In our balancing machine the motor stands on four threaded studs, and moving it up or down tensions the belts. This part anchors two of those studs inside the welded headstock; two are used, 160 mm apart.

- **Ends:** welded between two feet whose inner edges are 548 apart. The feet are 25 high and stand on the bed's ways.
- **Ways:** their inner edges are only 540 apart, so they reach under the part's ends. The part must not touch them, as that would spoil the headstock's seat.
- **Studs:** M16, upright, 340 apart and central. A nut locks each one from above, at height 25.
- **Load:** the belts pull up with 1500 N, 145 outside the nearer pair of studs. That pair is lifted with 1500 x 305 / 160 = 2860 N, or 1430 N a stud.

It works indoors, in dry air with metal dust. Yearly need: 80.

The job is a short beam with two threads in it, so I saw it from S235 flat bar, 50 x 20, and tap it. It is 548 long and welds between the feet.

- **Height:** 20 thick with its top level with the feet, it clears the ways by 5. The soles can then be faced without touching the bars.
- **Threads:** M16 right through, 20 long or 1.25 diameters. The lock nuts sit on the flat top.
- **Strength:** each stud pulls 104 from the bar's end. Taken as a beam on loose ends, the section at a stud hole sees 1430 x 104 / (34 x 20² / 6) = 66 MPa, well below the steel's yield of 235. The welded ends lower it.
- **Width:** 50 leaves 17 of steel on each side of the hole, and a full seat for the nut, which is 24 across flats.

The model, in CadQuery:

```python
"""Cross bar. z = 0 is its underside, which lies 5 above the ways."""

import cadquery as cq

HEAD_HALF = 362
HEAD_T, HEAD_BACK_T = 8, 20
HEAD_FOOT_W = 80
JACK_Y = 170
CROSS_BAR_W = 50

HEAD_FOOT_Y = HEAD_HALF - HEAD_T - HEAD_FOOT_W / 2

result = (
    cq.Workplane("XY")
    .box(
        CROSS_BAR_W,
        2 * HEAD_FOOT_Y - HEAD_FOOT_W,
        HEAD_BACK_T,
        centered=(True, True, False),
    )
    .faces(">Z")
    .workplane(origin=(0, 0, HEAD_BACK_T))
    .pushPoints([(0, -JACK_Y), (0, JACK_Y)])
    .hole(2 * 8)
)
```
